A 40 mm piston rod slides inside a threaded pipe and must not turn in it, or their cross holes for a pin no longer line up. Two keys do this. Yours is the rear one; the front one is 20 mm wide, so that the rod can't be fitted half a turn out.

The rod has a round-ended seat, 50 mm long and 18 mm wide, its floor 14 mm from the rod's axis. In it are two M8 threads, 26 mm apart along the rod, for socket-head screws with heads of 13 x 8 mm.

The pipe is of stainless steel, with a bore of 41 mm. Its slot is 18.3 mm wide and, inside a closed collar, reaches 27.5 mm from the axis. Nothing may stand out beyond that.

The key slides 120 mm per stroke, greased, outdoors, and carries only friction torque. 300 a year.

The key rubs on a stainless pipe, so plain stainless would gall. I mill it from stainless 304 and hard-chrome it.

In plan it follows the seat with a little play: 49.8 x 17.95 mm, with round ends that suit a milled seat. That leaves 0.35 mm in the pipe's slot, enough to slide and little enough to keep the cross holes in line.

The height is 13 mm. From the seat's floor at 14 mm the top comes to 27 mm, 0.5 mm below the end of the slot in the collar. About 8.6 mm of each flank then stands in the pipe's wall, as the bore curves down to 18.4 mm from the axis plane there.

Two counterbores, 14 mm across and 8.5 mm deep, sink the screw heads below the top. Under the heads 4.5 mm of metal remain, and 2 mm beside them.

The part in FreeCAD (millimetres):

```python
"""Narrow rod key. x runs along the rod; z = 0 is the seat's floor, 14 mm from the rod's axis, and z points outward."""

import FreeCAD as App
import Part
from FreeCAD import Vector

CLEAR = {6: 6.6, 8: 9, 12: 13.5, 16: 17.5}  # clearance holes, ISO 273
KEY_L = 50
KEY_H = 13
KEY_SCREW_PITCH = 26
KEY_SINK = (14, 8.5)
KEY_W = (20, 18)
KEY_PLAY = (0.2, 0.05)  # in length and width
width = KEY_W[1]

r = (width - KEY_PLAY[1]) / 2
end = (KEY_L - KEY_PLAY[0]) / 2
x = end - r

outline = Part.Wire([
    Part.LineSegment(Vector(-x, -r, 0), Vector(x, -r, 0)).toShape(),
    Part.Arc(Vector(x, -r, 0), Vector(end, 0, 0), Vector(x, r, 0)).toShape(),
    Part.LineSegment(Vector(x, r, 0), Vector(-x, r, 0)).toShape(),
    Part.Arc(Vector(-x, r, 0), Vector(-end, 0, 0), Vector(-x, -r, 0)).toShape(),
])
key = Part.Face(outline).extrude(Vector(0, 0, KEY_H))

for sx in (-KEY_SCREW_PITCH / 2, KEY_SCREW_PITCH / 2):
    key = key.cut(Part.makeCylinder(CLEAR[8] / 2, KEY_H + 2, Vector(sx, 0, -1)))
    key = key.cut(Part.makeCylinder(KEY_SINK[0] / 2, KEY_SINK[1] + 1, Vector(sx, 0, KEY_H - KEY_SINK[1])))

result = key
Part.show(result)
```
